Waterjet spray would hit the seal of a robot's last reducer, just behind the tool flange, unless something shields it. The flange is a steel disc of 63 mm that turns with the tool. Counting back from its front face, the reducer's fixed case, 84 mm across, begins at 7.5 mm. Tools up to 96 mm wide are bolted against the front face and must seat on nothing else. The shield turns with the flange at up to 520°/s and must not touch the case. It carries no load. Some 1,500 are wanted a year.

A plain ring round the flange fills the gap in front of the seal. It lies between 0.5 and 7 mm behind the front face. So the tool seats on the flange alone, and the ring runs 0.5 mm clear of the reducer's case, too narrow a gap for a direct jet of spray.

At 88 mm across it stands 2 mm past the case all round, so water running off its rim falls outside.

It carries no load, so it is pressed on without screws. The bore is 0.09 mm under the flange's size, which stretches the ring at about 70,000 x 0.09 / 63 = 100 MPa, well below the yield of 6061-T6. It is turned from tube, which wastes little, and anodised against the water.

The part in CadQuery (millimetres):

```python
"""Splash ring. Z is the flange's axis and points to the tool; the flange's front face lies at z = 100."""

import cadquery as cq

FLANGE_OUT = 100
LEAD_IN = 0.5
RING_GRIP = 0.09
START, END = 93, FLANGE_OUT - 0.5
OUTER, INNER = 88, 63 - RING_GRIP

splash_ring = (
    cq.Workplane("XY", origin=(0, 0, START))
    .circle(OUTER / 2)
    .circle(INNER / 2)
    .extrude(END - START)
    .faces("|Z")
    .edges()
    .chamfer(LEAD_IN)
)

result = splash_ring
```
